Four posts tie the lower rails of a small vehicle's steel frame to the upper ones, two beside the batteries and two ahead of them. We need 160 a year.

Heights are from the post's foot.
- The foot stands on a flat rail 25 mm wide; the upper rail's underside is at 146 mm.
- The outer face lies against the side wall. An M6 screw comes through the wall at 33 mm, on the post's centre line, and reaches 12.5 mm in.
- On the two rear posts, a cable holder sits on the front face. Its 4.2 mm tapping screws enter 8 mm, at 90 and 134 mm, on the centre line.
- Cables pass 31 mm inboard of the wall.
- The battery hold-down and a 3 g bump together pull up to 800 N along the post.
- Damp, with some splashes.

The post needs three usable faces more than it needs section. A 25 x 25 x 2 mm S235 tube, sawn to 146 mm, matches the width of the rail below and stays 6 mm clear of the cables. At the largest hole about 159 mm² of steel is left, so 800 N gives 5 MPa. The post is welded to both rails and painted black against the damp.

The wall screw gets a 9 mm hole for an M6 rivet nut, because 2 mm of wall is too thin for a thread of its own. The tapping screws cut their own thread in 3.3 mm holes.

Those two small holes go through both walls. A left and a right post each turn the M6 face outward, so the cable holder lands on opposite faces of the tube. With holes on both, one part fits all four places, and on the front pair the holes simply stay empty.

CAD program (CadQuery, mm):

```python
"""Post, lying along +X: its foot is at x = 0, and its outer face, with the M6 rivet nut's hole, looks toward +Z.

POST_Z, POST_SCREW_Z and COMB_SCREW_Z are heights above the ground; the foot stands at POST_Z.
"""

import cadquery as cq

BOTTOM = 143
SIDE_H = 195
FLOOR_T = 3
TOP = BOTTOM + SIDE_H
TUBE, TUBE_WALL, TUBE_R, END_RAIL_H = 25, 2, 3, 40
FLAT_T = 6
FLOOR_Z = BOTTOM + FLOOR_T
POST_Z = FLOOR_Z + FLAT_T
POST_L = TOP - END_RAIL_H - POST_Z
POST_SCREW_Z = 185
RIVET_NUT = {5: (7, 9.5), 6: (9, 11.5)}  # by thread: hole, length of the nut as set
COMB_SCREW_Z = (242, 286)
COMB_PILOT = 3.3


def rounded_bar(width, height, length, radius):
    return (
        cq.Workplane("XY")
        .box(length, width, height, centered=(False, True, True))
        .edges("|X")
        .fillet(radius)
    )


def tube(width, height, length):
    bore = rounded_bar(width - 2 * TUBE_WALL, height - 2 * TUBE_WALL, length, TUBE_R - TUBE_WALL)
    return rounded_bar(width, height, length, TUBE_R).cut(bore)


def rivet_nut_hole(body, thread):
    hole = RIVET_NUT[thread][0]
    return body.cskHole(hole, hole + 1, 90, depth=TUBE_WALL + 1)


post = tube(TUBE, TUBE, POST_L)
post = rivet_nut_hole(
    post.copyWorkplane(cq.Workplane("XY", origin=(0, 0, TUBE / 2))).pushPoints([(POST_SCREW_Z - POST_Z, 0)]),
    6,
)
comb_holes = (
    cq.Workplane("XZ")
    .pushPoints([(z - POST_Z, 0) for z in COMB_SCREW_Z])
    .circle(COMB_PILOT / 2)
    .extrude(TUBE, both=True)
)

result = post.cut(comb_holes)
```
